This wheel drives a small carriage along a steel track by friction alone. There are two on one axle, so 600 a year.

The datum is the middle plane of the track's groove, which is 10 mm wide and 4 mm deep. The axle's axis lies 37.5 mm above the groove's floor. The axle is 12 mm in diameter and ends 4 mm outboard, with an M4 thread in its end. Its key is 4 mm wide, runs from 10 mm inboard to 2 mm outboard, and stands 7.5 mm from the axis.

Inboard, a ball bearing's inner ring, 18.4 mm across, faces the wheel at 12 mm; its outer ring begins at 19.1 mm. The bearing's housing has a 27 mm opening and ends at 9 mm.

Expect 130 N on one wheel and up to 1.1 N m, at 3 rpm, in grinding dust.

The axle height sets a 75 mm diameter. The tread is 9 mm wide, which leaves 0.5 mm each side in the groove, and it is knurled to bite through dust. C45 bar, turned, gives a tread that wears slowly.

The hub must touch only the bearing's inner ring, so it starts at 18 mm diameter, just under the ring's 18.4 mm. Clear of the housing it steps up to 24 mm. That leaves 4.2 mm of metal over the keyway, whose floor lies 7.8 mm from the axis; the short 18 mm neck keeps only 1.2 mm. Slip torque puts 1.1 N m / 6 mm = 183 N on the key, which is little.

The outer face stands 4.5 mm outboard, 0.5 mm past the axle's end. A washer under the end screw therefore clamps the wheel against the bearing, not against the axle. The keyway is broached right through.

The part in CadQuery (millimetres):

```python
"""Drive wheel."""

import cadquery as cq

LEAD_IN = 0.5
GAUGE = 160
TREAD_W = 9
WHEEL_D = 75
JOURNAL_D = 12
SHOULDER_X = 58
WHEEL_KEY_W = 4
AXLE_BEARING = (12, 32, 10, 18.4, 19.1)  # 6201-2RS: bore, outside, width, inner ring's outside, outer ring's inside

WHEEL_KEYWAY = (WHEEL_KEY_W + 0.05, 7.8)


def disc(d, z0, z1, chamfered):
    """A disc from z0 to z1, its edges on the chosen faces chamfered."""
    body = cq.Workplane("XY", origin=(0, 0, z0)).circle(d / 2).extrude(z1 - z0)
    return body.faces(chamfered).edges().chamfer(LEAD_IN)


def keyway(width, floor):
    return cq.Workplane("XY").box(floor, width, 80, centered=(False, True, True))


# the tread is knurled
wheel = (
    disc(WHEEL_D, -TREAD_W / 2, TREAD_W / 2, "<Z or >Z")
    .union(disc(24, -9, -TREAD_W / 2, "<Z"))
    .union(disc(18, SHOULDER_X + AXLE_BEARING[2] - GAUGE / 2, -9, "<Z"))
    .cut(cq.Workplane("XY").circle(JOURNAL_D / 2).extrude(40, both=True))
)
wheel = wheel.edges("%CIRCLE").edges(cq.selectors.RadiusNthSelector(0)).chamfer(0.3)
wheel = wheel.cut(keyway(*WHEEL_KEYWAY))

result = wheel
```
